Four identical uprights carry the two-step tank of a farm drone, one on each 45° line. Radii are from the tank's axis, heights from the uprights' top face.

- Top: M4 hanger screw at radius 135; M3 lid screw at radius 179.
- Upper tank wall: inner radius 185, ending at −116.5; M3 screw from outside at −82.5.
- Lower wall: inner radius 138; M3 screw from outside at −301.5.
- A cross that ties the uprights rests on them at −312.5. It ends at radius 122.7 and has an M3 screw at radius 115, which goes on down into a post for the floor.
- Five thin cables climb one of the uprights and must be tied to it.
- Tank and load weigh 5 kg; a hard landing makes that 45 N on each.

80 a year, for outdoor use. All sizes in mm.

The load is light: 45 N, 20 mm off line, bends the 15 mm leg with about 4 MPa. The screws set the thickness instead. An M4 thread in the edge of a 6 mm sheet keeps 1 mm of metal on either side, so the frame is 6 mm 6061, cut by laser and then tapped on edge.

One flat profile meets every neighbour. The leg runs down from radius 123 to 137.95, just inside the lower wall. The top widens to radius 184.95 for the upper wall. A 7 mm foot reaches in to radius 108 and carries the cross on its upper side.

A window lightens the wide part. It leaves a 12 mm outer bar, enough for the wall screw's drilled hole of under 10 mm. The window's corners are rounded by 8 mm, and by 20 mm where the leg meets the bottom bar.

Four 3.5 mm holes take cable ties. All frames have them, so there is only one part to make.

The part in CadQuery (millimetres):

```python
"""Tank frame. Its top face, from which the brief measures heights, lies at y = -33.5."""

import math
import cadquery as cq

PITCH = {2.5: 0.45, 3: 0.5, 4: 0.7, 5: 0.8, 6: 1, 8: 0.75, 12: 0.75}  # ISO threads: coarse, but for the barrels of panel parts
CLEAR = {2.5: 2.9, 2.9: 3.2, 3: 3.4, 4: 4.5}  # clearance holes
SHEET = 1.5
BAY = 44  # between the two plates of the drone's body, above the tank; height 0 is midway
HANGER_R = 135
HANGER_GAP = 10
TANK_WALL = 2
UPPER_R, LOWER_R = 187, 140
RIM_Z = -BAY / 2 - SHEET - HANGER_GAP
STEP_Z = -150
UPPER_SCREW_Z, LOWER_SCREW_Z, LID_SCREW_R = -116, -335, 179
TIE_R, TIE_HOLE, TIE_Z = 130, 3.5, (-75, -160, -235, -310)
FRAME_T, FRAME_IN, FRAME_BAR, FOOT_R, FOOT_H = 6, 123, 13, 108, 7
SPIDER_Z = -346
SPIDER_SCREW_R = 115


def drill_point(d):
    return d / 2 / math.tan(math.radians(59))


def tapped(at, along, size, depth):
    """A blind thread, drilled three pitches deeper."""
    drill = size - PITCH[size]
    drill_depth = depth + 3 * PITCH[size]
    tool = (
        cq.Workplane("XZ")
        .polyline([
            (0, 0),
            (size / 2, 0),
            (size / 2, depth),
            (drill / 2, depth),
            (drill / 2, drill_depth),
            (0, drill_depth + drill_point(drill)),
        ])
        .close()
        .revolve(360, (0, 0), (0, 1))
    )
    return tool.val().moved(cq.Plane(origin=at, normal=along).location)


FRAME_OUT, FRAME_LEG = UPPER_R - TANK_WALL - 0.05, LOWER_R - TANK_WALL - 0.05
FRAME_TAPS = [  # mouth as (radius, height), direction, thread, depth
    ((HANGER_R, RIM_Z), (0, -1), 4, 10),
    ((LID_SCREW_R, RIM_Z), (0, -1), 3, 8),
    ((FRAME_OUT, UPPER_SCREW_Z), (-1, 0), 3, 7.5),
    ((FRAME_LEG, LOWER_SCREW_Z), (-1, 0), 3, 7.5),
]


def tank_frame_blank():
    """As cut: x is the radius from the tank's axis and y the height."""
    foot = SPIDER_Z - FOOT_H
    window = (
        cq.Workplane("XY", origin=(FRAME_LEG, STEP_Z + FRAME_BAR, 0))
        .rect(FRAME_OUT - FRAME_LEG - FRAME_BAR + 1, RIM_Z - STEP_Z - 2 * FRAME_BAR, centered=False)
        .extrude(FRAME_T, both=True)
        .edges("|Z").edges("<X").edges("<Y")
        .fillet(20)
    )
    return (
        cq.Workplane("XY")
        .polyline([
            (FRAME_IN, RIM_Z),
            (FRAME_IN, SPIDER_Z),
            (FOOT_R, SPIDER_Z),
            (FOOT_R, foot),
            (FRAME_LEG, foot),
            (FRAME_LEG, STEP_Z),
            (FRAME_OUT, STEP_Z),
            (FRAME_OUT, RIM_Z),
        ])
        .close()
        .extrude(FRAME_T / 2, both=True)
        .cut(window)
    )


frame = tank_frame_blank()
for at, along, size, depth in FRAME_TAPS:
    frame = frame.cut(tapped((*at, 0), (*along, 0), size, depth))

spider_hole = (
    cq.Workplane("XZ", origin=(SPIDER_SCREW_R, SPIDER_Z, 0))
    .circle(CLEAR[3] / 2)
    .extrude(FOOT_H)
)
tie_holes = (
    cq.Workplane("XY")
    .pushPoints([(TIE_R, z) for z in TIE_Z])
    .circle(TIE_HOLE / 2)
    .extrude(FRAME_T, both=True)
)

result = frame.cut(spider_hole).cut(tie_holes)
```
